This is the skeleton of a 55 g foam quadcopter. It holds four motors upright, each 7 mm across and 16 mm long, pushed in from below, with their top faces 25 mm above the floor and their axes 42 mm from the middle, ahead, behind, left and right. A board of 23 by 31 by 0.8 mm lies in the middle with its underside at 22.5 mm. Its screws are at (-9.2, 10) and (9.2, -10); a top cover is screwed from below through the other two corners.

A battery bay hangs from four points, (±16, -15.6) and (±17.8, 15.6), at 8.2 mm height. Four leads run from each motor's arm to the board and must go in with their plug on. A power button's rim, 7.2 to 11.2 mm across, must be stopped at 30.5 mm under a 30 N press. A soft foot snaps on below each motor, a lamp's soft lens catches in each arm 32.6 mm from the middle, and the foam body goes on from above, with its nose toward -y only. A hard landing pushes up with 12 N at a motor. We make 100,000 a year, assembled by hand.

One ABS injection moulding keeps the four motor axes true to each other. A tray of 26 by 34 mm with 1 mm walls holds the board, and the arms are channels open below, so leads and plug lift straight in.

The landing load sets the arms. On a wing arm 12 N acts 29 mm from the tray, and 348 N·mm on a channel 5.5 mm deep gives about 19 MPa at the root. The webs thicken there from 1 to 1.5 mm, and ribs carry them across the tray.

Each motor cup has four crush ribs that leave 6.9 mm for the 7 mm can, and a lip that sets its height. Two 1.8 mm pins rise through the board to stop the button. A press in the button's middle puts about 15 N on each, but one at its edge can put nearly all 30 N on a single pin. At 8 mm tall, fixed at its foot and free at its top, a pin about 1.75 mm thick would buckle at π² · 2,200 · 0.46 / (4 · 8²), or about 39 N, so it holds with little to spare. They sit unevenly, so the board fits one way only. Long posts with 1.35 mm pilots reach down to the bay.

CAD program (CadQuery, mm):

```python
"""Frame."""

import math
import cadquery as cq

ROTOR_REACH = 42
STATIONS = {"front": 270, "right": 0, "rear": 90, "left": 180}
WALL = 1
DRAFT = 1
CORE_DRAFT = 0.6
ROOT_R = 0.3
MOTOR_D = 7
MOTOR_TOP = 25
CAN_GRIP = 0.1
FRAME_Z, TRAY_W, TRAY_L, TRAY_R, TRAY_TOP = 17, 26, 34, 3, 26
ARM_TOP, ARM_ROOT, ARM_TIP, ARM_R = 22.5, (8, 4.8), (39.5, 2.6), 0.8  # root and tip: radius, half width
ROOT_WALL, FLARE_L = 1.5, 6  # an arm's webs thicken toward the tray, and the ribs flare to meet them
GUSSET_HALF, GUSSET_END = 7, 22  # a flange at the root of each wing arm
CUP_D, CUP_Z, CUP_HOLE, NOTCH_W, NOTCH_DEPTH, NOTCH_Z = 9.5, 14.5, 4, 2.6, 1.7, 21.3
CRUSH_W, CRUSH_L = 0.6, 6.5  # ribs in a cup's bore
BEAD, BEAD_TOP, BEAD_GAP = 0.5, 15.5, 6.4  # the foot snaps over a bead on the cup, which stops short of the arm
RIB_AT, RIB_T, RIB_TOP = 4.4, 1.4, 20.9  # they carry the arms' webs across the tray, 1.6 under the board
SCREW_L = 6
PILOT_D = 1.35
CLEAR_D = 1.9
HEAD_BORE = 3.7
SEAT_T = 1.2
BOSS_D = 3.8
POST_X, POST_Y = 9.2, 10
BOARD_POSTS, COVER_POSTS = [(-POST_X, POST_Y), (POST_X, -POST_Y)], [(POST_X, POST_Y), (-POST_X, -POST_Y)]
STOP_PINS, STOP_D, STOP_SEAT_D = [(-0.5, -RIB_AT), (2, RIB_AT)], 1.8, 2.7  # they carry the board, let it in one way only, and stop the button
LUGS, LUG_W, LUG_T = [(16, -15.6), (17.8, 15.6)], 4.4, 1.8  # front and rear differ, so that the bay fits one way only
BAY_POSTS = [(way * x, y) for way in (-1, 1) for x, y in LUGS]
KEY_T, KEY_TOP = 1.3, 22.4  # a rib on each front lug lets the body on nose first only
LAMP_AT = 32.6
LENS_L = 4.4
LENS_T = 1.7
EAR_L = 1.6
BOARD_T = 0.8
BOARD_Z = ARM_TOP
BOARD_TOP = BOARD_Z + BOARD_T
SUPPLY_PAD = (-7.35, -13.9)
ANTENNA_PAD = (-7.8, 13.6)
STROKE = 0.9  # the switch closes at 0.7, and its rubber plunger gives the rest
COLLAR_Z = 32.4
STOP_TOP = COLLAR_Z - WALL - STROKE
PIN_PITCH = 2.5
BAY_Z = 7
SUPPLY_WIRE = 1.3


def slope(angle):
    return math.tan(math.radians(angle))


def at_station(name, body, radius=0):
    """The body moved to a place on a rotor's arm: its +x runs out along it."""
    return body.translate((radius, 0, 0)).rotate((0, 0, 0), (0, 0, 1), STATIONS[name])


def toward_edge(name, width, length):
    """Half the size of a centred rectangle, along that arm."""
    return (length if name in ("front", "rear") else width) / 2


def outline(corners):
    """A sketch through corners (x, y)."""
    return cq.Sketch().polygon(corners + corners[:1])


def oblong(x0, x1, y0, y1, radius=0):
    sketch = cq.Sketch().push([((x0 + x1) / 2, (y0 + y1) / 2)]).rect(x1 - x0, y1 - y0).reset()
    return sketch.vertices().fillet(radius).reset() if radius else sketch


def centred(width, length, radius=0):
    return oblong(-width / 2, width / 2, -length / 2, length / 2, radius)


def drafted(sketch, z0, z1, draft=DRAFT):
    """The sketch at z0, drawn up or down to z1 and narrowing on its way."""
    body = cq.Workplane("XY").placeSketch(sketch).extrude(abs(z1 - z0), taper=draft)
    return (body if z1 > z0 else body.mirror("XY")).translate((0, 0, z0))


def peg(x, y, d, z0, z1, draft=DRAFT):
    """A round of diameter d at z0 that narrows toward z1."""
    base, way, high = cq.Vector(x, y, z0), cq.Vector(0, 0, 1 if z1 > z0 else -1), abs(z1 - z0)
    if draft:
        return cq.Workplane(obj=cq.Solid.makeCone(d / 2, d / 2 - high * slope(draft), high, base, way))
    return cq.Workplane(obj=cq.Solid.makeCylinder(d / 2, high, base, way))


def roots(part, z):
    """The inside corners at height z, where walls and posts meet a floor."""
    solid = part.val()

    def is_root(edge):
        if any(abs(edge.positionAt(t).z - z) > 0.01 for t in (0, 0.5, 1)):
            return False
        # an inside corner has material in three of the four quarters around it
        middle, up = edge.positionAt(0.5), cq.Vector(0, 0, 0.01)
        across = edge.tangentAt(0.5).cross(up)
        return sum(solid.isInside(middle + across * i + up * j) for i in (-1, 1) for j in (-1, 1)) == 3

    return part.edges().filter(is_root)


def lead_in(x, y, d, z, way, size=0.3):
    """The chamfer at the mouth of a bore of diameter d that runs up (1) or down (-1) from z."""
    return peg(x, y, d + 2 * size, z, z + way * (size + 0.1), 45)


def pilot(x, y, z0, z1):
    """The cored hole for a tapping screw that enters at z0."""
    return peg(x, y, PILOT_D + 0.05, z0, z1, CORE_DRAFT).union(lead_in(x, y, PILOT_D, z0, 1 if z1 > z0 else -1))


def arm_half(r):
    """Half an arm's width at that radius."""
    (root, wide), (tip, narrow) = ARM_ROOT, ARM_TIP
    return wide + (narrow - wide) * (r - root) / (tip - root)


def arm_plan(r0, r1):
    return outline([(r, way * arm_half(r)) for r, way in ((r0, -1), (r1, -1), (r1, 1), (r0, 1))])


def channel(name):
    """The lead channel under an arm, from the tray into the cup. It is open below, so that the leads are laid in with their plug on."""
    start = toward_edge(name, TRAY_W, TRAY_L) - 2 * WALL
    side = [(r, arm_half(r) - wall) for r, wall in ((ROTOR_REACH, WALL), (LAMP_AT - LENS_L, WALL), (start, ROOT_WALL))]
    return at_station(name, drafted(outline(side + [(r, -y) for r, y in side[::-1]]), CUP_Z - 0.5, ARM_TOP - WALL))


def gusset_plan():
    side = [(TRAY_W / 2 - WALL, GUSSET_HALF), (GUSSET_END, arm_half(GUSSET_END) - 0.2)]
    half = [(x, -y) for x, y in side] + side[::-1]
    return outline(half + [(-x, y) for x, y in half[::-1]])


def rib_flares(name):
    wall = toward_edge(name, TRAY_W, TRAY_L) - WALL / 2
    corners = [(wall - FLARE_L, RIB_AT - RIB_T / 2 + 0.1), (wall, arm_half(wall) - ROOT_WALL), (wall, RIB_AT), (wall - FLARE_L, RIB_AT)]
    flare = drafted(outline(corners), FRAME_Z, RIB_TOP)
    return [at_station(name, side) for side in (flare, flare.mirror("XZ"))]


def turned(points):
    """The section through points (radius, z), revolved about the z axis."""
    return cq.Workplane("XZ").polyline(points).close().revolve(360, (0, 0, 0), (0, 1, 0))


def bead():
    """A ramp and a square shoulder round a cup's mouth; the gap under the arm keys the foot"""
    r = CUP_D / 2
    ring = turned([(0, CUP_Z), (r - 0.05, CUP_Z), (r + BEAD - 0.01, BEAD_TOP - 0.3), (r + BEAD, BEAD_TOP), (0, BEAD_TOP)])
    return ring.cut(drafted(oblong(-CUP_D, 0, -BEAD_GAP / 2, BEAD_GAP / 2), CUP_Z, FRAME_Z, 0))


def cup():
    """A motor's cup, with a slot down each side that lets air at the can."""
    r, top = CUP_D / 2, MOTOR_TOP + WALL
    notch = drafted(centred(NOTCH_W, 2 * NOTCH_DEPTH), top, NOTCH_Z, 2)
    return (
        turned([(0, CUP_Z), (r - 0.05, CUP_Z), (r, BEAD_TOP), (r - (top - BEAD_TOP) * slope(DRAFT), top), (0, top)])
        .faces(">Z").edges().fillet(ARM_R)
        .union(bead())
        .cut(notch.translate((0, r, 0)))
        .cut(notch.translate((0, -r, 0)))
    )


def motor_seat():
    """The bore for a 7 mm can: four crush ribs grip it, and it stops against the lip"""
    r = MOTOR_D / 2 + 0.03
    mouth = r + (MOTOR_TOP - CUP_Z) * slope(CORE_DRAFT)
    bore = turned([(0, CUP_Z), (mouth, CUP_Z), (r, MOTOR_TOP), (CUP_HOLE / 2, MOTOR_TOP), (CUP_HOLE / 2 - 0.02, MOTOR_TOP + WALL), (0, MOTOR_TOP + WALL)])
    ribs = (
        cq.Workplane("XY", origin=(0, 0, MOTOR_TOP - CRUSH_L))
        .polarArray(r, 45, 360, 4)
        .box(1, CRUSH_W, CRUSH_L, centered=(True, True, False))
    )
    return bore.cut(ribs).union(peg(0, 0, MOTOR_D - CAN_GRIP, CUP_Z, MOTOR_TOP, 0))


def wall_post(x, y, d):
    """A post under the board, run into the tray's side wall."""
    post = drafted(oblong(POST_X - d / 2, TRAY_W / 2 + d, y - d / 2, y + d / 2, d / 2 - 0.1), FRAME_Z + WALL, BOARD_Z)
    return (post if x > 0 else post.mirror("YZ")).intersect(drafted(centred(TRAY_W - WALL, TRAY_L), FRAME_Z, TRAY_TOP, 0))


def ear_notch():
    """A notch in an arm's shoulder; the lens's ear rests on its sill."""
    inner = arm_half(LAMP_AT) - WALL - 0.25
    return drafted(oblong(LAMP_AT - EAR_L / 2 - 0.15, LAMP_AT + EAR_L / 2 + 0.15, inner, inner + 3 * WALL), ARM_TOP, FRAME_Z + LENS_T - 0.1)


def stop_pin(x, y):
    """A seat under the board, and a pin through it up to the button's rim"""
    pin = peg(x, y, STOP_D, BOARD_Z, STOP_TOP, CORE_DRAFT).faces(">Z").edges().chamfer(0.3)
    return peg(x, y, STOP_SEAT_D, FRAME_Z, BOARD_Z).union(pin)


def lead_notches():
    """In the tray's wall, open above: the battery's leads and the antenna drop into them with the board"""
    supply = drafted(centred(PIN_PITCH + SUPPLY_WIRE + 0.6, 3.4), TRAY_TOP, FRAME_Z + WALL)
    aerial = drafted(centred(3.4, 1.4), TRAY_TOP, BOARD_TOP + 1)
    return [supply.translate((SUPPLY_PAD[0], -TRAY_L / 2 + 0.3, 0)), aerial.translate((-TRAY_W / 2, ANTENNA_PAD[1], 0))]


def room(floor):
    """The inside of the tray, down to that floor."""
    rim = WALL + (TRAY_TOP - FRAME_Z) * slope(CORE_DRAFT)
    return drafted(centred(TRAY_W - 2 * rim, TRAY_L - 2 * rim, TRAY_R - WALL), TRAY_TOP, floor, CORE_DRAFT)


def make_frame():
    arm = drafted(arm_plan(ARM_ROOT[0], ARM_TIP[0]), FRAME_Z, ARM_TOP)
    arm = arm.faces(">Z").edges("not |Y").fillet(ARM_R).cut(ear_notch()).cut(ear_notch().mirror("XZ"))
    key_x, key_y = LUGS[0]

    part = drafted(centred(TRAY_W, TRAY_L, TRAY_R), FRAME_Z, TRAY_TOP, CORE_DRAFT)
    for name in STATIONS:
        part = part.union(at_station(name, arm))
    for name in STATIONS:
        part = part.union(at_station(name, cup(), ROTOR_REACH))
    for x, y in LUGS:
        lug = drafted(centred(2 * x + LUG_W, LUG_W, LUG_W / 2 - 0.1), FRAME_Z, FRAME_Z + LUG_T)
        part = part.union(lug.translate((0, y, 0)))
    part = part.union(drafted(gusset_plan(), FRAME_Z, FRAME_Z + WALL))
    part = part.cut(room(FRAME_Z + WALL))
    for x, y in BOARD_POSTS:
        part = part.union(wall_post(x, y, BOSS_D))
    for x, y in COVER_POSTS:
        part = part.union(wall_post(x, y, HEAD_BORE + 2.2 * WALL))
    for x, y in BAY_POSTS:
        part = part.union(peg(x, y, BOSS_D, FRAME_Z, BAY_Z + SEAT_T))
    for name in STATIONS:
        part = part.cut(channel(name))
    for z in (FRAME_Z + WALL, FRAME_Z + LUG_T):
        part = roots(part, z).fillet(ROOT_R)

    key = drafted(oblong(TRAY_W / 2 - WALL, key_x + 1, key_y - KEY_T / 2, key_y + KEY_T / 2), FRAME_Z + WALL, KEY_TOP)
    part = part.union(key).union(key.mirror("YZ"))
    for name in STATIONS:  # a window under each arm's socket
        window = drafted(oblong(RIB_AT, TRAY_L, -RIB_AT, RIB_AT), FRAME_Z - 1, RIB_TOP, 0)
        part = part.cut(room(FRAME_Z - 1).intersect(at_station(name, window)))
    for way in (-1, 1):
        part = part.union(drafted(centred(RIB_T, TRAY_L - WALL), FRAME_Z, RIB_TOP).translate((way * RIB_AT, 0, 0)))
    for way in (-1, 1):
        part = part.union(drafted(centred(TRAY_W - WALL, RIB_T), FRAME_Z, RIB_TOP).translate((0, way * RIB_AT, 0)))
    for name in STATIONS:
        for flare in rib_flares(name):
            part = part.union(flare)
    for x, y in STOP_PINS:
        part = part.union(stop_pin(x, y))
    for notch in lead_notches():
        part = part.cut(notch)
    for name in STATIONS:
        part = part.cut(at_station(name, motor_seat(), ROTOR_REACH))
    for x, y in BOARD_POSTS:
        part = part.cut(pilot(x, y, BOARD_Z, FRAME_Z))
    for x, y in COVER_POSTS:
        part = part.cut(peg(x, y, HEAD_BORE, FRAME_Z, BOARD_Z - SEAT_T)).cut(peg(x, y, CLEAR_D, FRAME_Z, BOARD_Z, 0))
    for x, y in BAY_POSTS:
        part = part.cut(pilot(x, y, BAY_Z + SEAT_T, BAY_Z + SEAT_T + SCREW_L))
    return part


result = make_frame()
```
